At the root of a prosthetic thumb a nylon hood faces the palm, where held objects press on it with up to 94 N and would slip on bare plastic. Its flat front is 9 mm wide, or 12 mm across the hood's two side ears from 7.2 to 12.8 mm, and runs from -3.5 to 23.6 mm along the thumb, measured from the swing axis, with 4 mm corners at the lower end and a notch 4 mm wide from 21 mm upward, through which a motor lead passes and must stay free. A grip surface is needed for this front, no more than 2 mm thick, for 150 hands a year.

A flat face needs only a flat pad, so I cut it by laser from 1 mm nitrile rubber sheet and bond it on. No mould is needed, and the sheet has an even thickness.

The pad is 9 mm wide and runs from -3.5 to 21 mm, which makes it 24.5 mm long. The ends of the ears, 1.5 mm on each side, stay bare, but they lie 1 mm behind its face. It stops at the floor of the notch, so it neither covers the lead nor hangs over an opening where it could be peeled up.

All four corners have a radius of 4 mm. At the lower end this follows the hood; at the upper end it leaves no sharp corner for an object to catch.

The model, in OpenSCAD:

```openscad
// Hood pad.

$fn = 96;

carrier = 4.5;
hood_z = [-3.5, 23.6];
hood_notch = 21;
hood_pad_t = 1;
eps = 0.01;

module oblong(u0, u1, v0, v1, r) {
    hull()
        for (u = [u0 + r, u1 - r], v = [v0 + r, v1 - r])
            translate([u, v]) circle(r);
}

linear_extrude(hood_pad_t)
    oblong(-carrier, carrier, hood_z[0], hood_notch, 4);
```
